This frame walls in a power module's potting gel and carries its driver terminals. Datum: centre of the baseplate's underside, z up.

- Plate: 86 x 247 x 3, with 10 mm washers on it at x ±36.5, y 0, ±39, ±78, ±117. Countersunk holes for 3 x 10 screws, heads sunk 0.6: x ±36.5, y ±19.5, ±97.5.
- Substrates: to x ±24, y ±116. Gel, poured liquid: to z 17.5.
- Lid: seats at z 20, plug 54.8 x 242. Hooks 6 wide at x ±27.4, y ±39, ±117; barbs project 0.75, catching at z 6.
- Terminals, 1 x 8 strip: bare foot top at z 7 from x 24.8, riser at x 29.5, face at z 25. M4 screws at x 36.5 reach z 18 through loose nuts; the strips stand upright until these are in, then fold over them. Left side y 103, 92, 53; right 103, 92, 25, 14.

Terminals carry 1200 V: 20 mm over the surface to the plate. -40 to 125 °C; 20,000 yearly.

The washers and the substrates leave a winding strip for the wall. I run it at x 27.5 to 30 past the screws, in 13 mm round-ended recesses, and let it bulge into 26 mm lobes between them.

The material is PPS with 40 % glass, injection moulded round the seven terminals. This holds them without extra parts and seals the wall where they pass. Lobes are cored to keep the walls even. A ledge backs each bare foot against the bonding tool.

Four lobes rise to z 23 as towers. Hexagonal pockets hold the M4 nuts, over blind wells that end at z 16.5. The terminals are moulded in upright, which leaves the pockets open to the mould and to the nuts. The shortest surface path through air to the plate is about 23 mm; four grooves, 0.8 to 0.9 mm deep, lengthen it round the outer part of each tower. Inside, a bare foot is only 3 mm up the ledge from the plate, so the gel must cover it before the terminals go live.

A rebate at the foot takes an adhesive bead, which keeps the liquid gel in. Bosses with 2.7 mm pilots give the screws 7.6 mm of grip while it cures. Catches 0.9 mm deep receive the lid's barbs.

The model, in CadQuery:

```python
"""Case frame."""

import math
import cadquery as cq

LENGTH = 250
WIDTH = 89
WALL, THIN_WALL, DRAFT, PLAY = 2, 1.5, 0.75, 0.3
CORNER_R, INNER_R, EDGE_R = 2.5, 1, 0.5
SLOPE = math.tan(math.radians(DRAFT))
BASE_W = 86
BASE_L = 247
BASE_T = 3
TILES = 6
PITCH = 39
ROW_X = 36.5
MOUNTS = [(k - TILES / 2) * PITCH for k in range(TILES + 1)]
CELLS = [y + PITCH / 2 for y in MOUNTS[:-1]]  # a substrate and two lobes at each
SCREWS = [(side, CELLS[k]) for side in (-1, 1) for k in (0, 2, 3, 5)]  # from below
SKIRT_Z, FRAME_Z, RECESS_W = 1, 20, 13
LOBE_W, WAIST_X = PITCH - RECESS_W, ROW_X - RECESS_W / 2
TOWERS, TOWER_Z = [(-1, CELLS[5]), (-1, CELLS[4]), (1, CELLS[5]), (1, CELLS[3])], 23
RIBS, RIB_Z, RIB_PITCH, RIB_GAP, RIB_DEPTH, RIB_REACH = 4, 13.5, 3, 1.5, 1, 11.5
ROOM_X, ROOM_L, LEDGE_X, LEDGE_Z = 27.5, 243, 24.8, 7
SEAL_W, SEAL_T = 1.4, 0.6
TOWER_CORE, TOWER_CORE_L, TOWER_ROOF = (31.5, 42), 21, 19
BOSS_D, BOSS_Z, PILOT_D = 6.5, 14, 2.7
AUX_T, AUX_W, AUX_Z, AUX_HOLE = 1, 8, 25, 4.5
AUX_RISER, AUX_TIP, AUX_OFF, SEAT_W = 29.5, 42, 5.5, 9.6
AUX = [(side, y + way * AUX_OFF) for (side, y), ways in zip(TOWERS, ((1, -1), (-1,), (1, -1), (1, -1))) for way in ways]
M4 = dict(d=4, pocket=7.2, seat_z=20.6, well_z=16.5)
HOOKS = [(side, y) for side in (-1, 1) for y in MOUNTS[::2]]
CATCH_W, CATCH_DEPTH, CATCH_Z = 8, 0.9, 6.3
TAB_R = 0.8


def sided(part, places, x=0):
    """Copies of a part at places along the two long sides, each with its x pointing outward."""
    copies = [
        part.val().moved(cq.Location((side * x, y, 0), (0, 0, 90 - 90 * side)))
        for side, y in places
    ]
    return cq.Workplane(obj=cq.Compound.makeCompound(copies))


def block(x0, x1, length, z0, z1, radius=INNER_R):
    """A rounded block, of these sizes at z0 and drafted toward z1."""
    outline = cq.Sketch().rect(x1 - x0, length).vertices().fillet(radius)
    plane = cq.Plane(((x0 + x1) / 2, 0, z0), (1, 0, 0), (0, 0, z1 - z0))
    return cq.Workplane(plane).placeSketch(outline).extrude(abs(z1 - z0), taper=DRAFT)


def post(across, z0, z1, hexagon=False):
    """A round or six-sided post, of this size at z0 and drafted toward z1."""
    base = cq.Workplane(cq.Plane((0, 0, z0), (1, 0, 0), (0, 0, z1 - z0)))
    outline = base.polygon(6, across / math.cos(math.pi / 6)) if hexagon else base.circle(across / 2)
    return outline.extrude(abs(z1 - z0), taper=DRAFT)


def nut_pocket(nut, top):
    """A nut's pocket with the bolt's well."""
    well = post(nut["d"] + 2 * (PLAY + SLOPE * nut["d"]), top, nut["well_z"])
    return post(nut["pocket"], top, nut["seat_z"], hexagon=True).union(well)


def plan(z, inset=0):
    """The case from above: six lobes a side, screw recesses between them, open corners."""
    x, y, waist = WIDTH / 2 - inset, LENGTH / 2 - inset, WAIST_X - inset
    recess, r = RECESS_W / 2 + inset, CORNER_R - inset
    # one long side, as the ends of each line and of the arc that follows it
    side = [
        ((waist - r, -y), (waist, r - y)),
        ((waist, MOUNTS[0]), (ROW_X, MOUNTS[0] + recess)),
    ]
    for before, after in zip(MOUNTS[:-1], MOUNTS[1:]):
        low, high = before + recess, after - recess
        side += [
            ((x - r, low), (x, low + r)),
            ((x, high - r), (x - r, high)),
            ((ROW_X, high), (ROW_X, after + recess)),
        ]
    side[-1] = ((ROW_X, MOUNTS[-1] - recess), (waist, MOUNTS[-1]))
    side.append(((waist, y - r), (waist - r, y)))

    outline = cq.Workplane("XY", origin=(0, 0, z)).moveTo(r - waist, -y)
    for way in (1, -1):
        for line_end, arc_end in side:
            outline = outline.lineTo(way * line_end[0], way * line_end[1])
            outline = outline.tangentArcPoint((way * arc_end[0], way * arc_end[1]), relative=False)
    return outline.close()


def make_auxiliary_terminal():
    """Sheet metal along a centre line, bent at an inner radius of one thickness, with a round-cornered tip."""
    low, high = LEDGE_Z - AUX_T / 2, AUX_Z - AUX_T / 2
    bend = 1.5 * AUX_T
    path = (
        cq.Workplane("XZ")
        .moveTo(LEDGE_X, low)
        .lineTo(AUX_RISER - bend, low)
        .tangentArcPoint((AUX_RISER, low + bend), relative=False)
        .lineTo(AUX_RISER, high - bend)
        .tangentArcPoint((AUX_RISER + bend, high), relative=False)
        .lineTo(AUX_TIP, high)
    )
    return (
        cq.Workplane("YZ", origin=(LEDGE_X, 0, low))
        .rect(AUX_W, AUX_T)
        .sweep(path)
        .faces(">X")
        .edges("|Z")
        .fillet(TAB_R)
        .cut(cq.Workplane("XY", origin=(ROW_X, 0, high - AUX_T)).circle(AUX_HOLE / 2).extrude(2 * AUX_T))
    )


def tower_grooves():
    """The gaps between the creepage ribs that run round the towers."""
    reach = LOBE_W / 2 + WALL + RIB_DEPTH
    gaps = cq.Sketch().rarray(RIB_PITCH, 1, RIBS, 1).trapezoid(RIB_GAP, RIB_REACH, 90 - DRAFT)
    plane = cq.Plane((WIDTH / 2 - RIB_REACH / 2, reach, RIB_Z), (0, 0, 1), (0, -1, 0))
    grooves = cq.Workplane(plane).placeSketch(gaps).extrude(2 * reach)
    return sided(grooves, TOWERS).cut(plan(0, RIB_DEPTH).extrude(TOWER_Z))


def screw_boss(root, tip):
    """A boss with its pilot hole from below, tied to both walls of its lobe by a rib."""
    pilot = post(PILOT_D, BASE_T, max(root, tip) - THIN_WALL)
    return (
        block(ROOM_X + INNER_R, WIDTH / 2 - THIN_WALL, THIN_WALL, root, tip, PLAY)
        .union(post(BOSS_D, root, tip).translate((ROW_X, 0, 0)))
        .cut(pilot.translate((ROW_X, 0, 0)))
    )


def room(top):
    """The inside of the frame, up to this height."""
    half, length = ROOM_X + SLOPE * (top - BASE_T), ROOM_L - 2 * SLOPE * (FRAME_Z - top)
    return block(-half, half, length, top, BASE_T)


def make_case_seal():
    """The bead of adhesive, as it cures in the rebate round the foot of the frame's wall."""
    bead = block(-ROOM_X - SEAL_W, ROOM_X + SEAL_W, ROOM_L + 2 * SEAL_W, BASE_T, BASE_T + SEAL_T, CORNER_R)
    return bead.cut(room(FRAME_Z))


lobes = [(side, y) for side in (-1, 1) for y in CELLS if (side, y) not in TOWERS]
part = plan(BASE_T).extrude(FRAME_Z - BASE_T, taper=DRAFT)

# skirt round the baseplate
skirt = (
    plan(SKIRT_Z)
    .extrude(BASE_T - SKIRT_Z)
    .cut(cq.Workplane("XY").box(BASE_W + 2 * PLAY, BASE_L + 2 * PLAY, 4 * BASE_T))
)
part = part.union(skirt)
part = part.union(sided(block(ROOM_X, WIDTH / 2, LOBE_W, BASE_T, TOWER_Z, CORNER_R), TOWERS))
part = part.cut(room(FRAME_Z))

# cored from above
part = part.cut(sided(block(ROOM_X + WALL, WIDTH / 2 - WALL, LOBE_W - 2 * WALL, FRAME_Z, BASE_T), lobes))

# cored from below; a ledge bears the terminals' feet for bonding
part = part.cut(sided(block(*TOWER_CORE, TOWER_CORE_L, BASE_T, TOWER_ROOF), TOWERS))
part = part.union(sided(block(LEDGE_X, ROOM_X + INNER_R, TOWER_CORE_L, BASE_T, LEDGE_Z, EDGE_R), TOWERS))

part = part.union(sided(screw_boss(BASE_T, BOSS_Z), [at for at in SCREWS if at in lobes]))
part = part.union(sided(screw_boss(TOWER_ROOF, BASE_T), [at for at in SCREWS if at in TOWERS]))

# a raised seat with its nut under each terminal
part = part.union(sided(block(AUX_RISER + 1.5 * AUX_T, AUX_TIP + EDGE_R, SEAT_W, TOWER_Z, AUX_Z - AUX_T), AUX))
part = part.cut(sided(make_auxiliary_terminal(), AUX))
part = part.union(sided(post(M4["d"] + 2 * (PLAY + THIN_WALL), TOWER_ROOF, M4["well_z"] - THIN_WALL), AUX, ROW_X))
part = part.cut(sided(nut_pocket(M4, AUX_Z - AUX_T), AUX, ROW_X))

# catches for the lid's hooks
part = part.cut(sided(block(-CATCH_DEPTH, CATCH_DEPTH, CATCH_W, BASE_T, CATCH_Z, PLAY), HOOKS, ROOM_X))
part = part.cut(make_case_seal()).cut(tower_grooves())

result = part
```
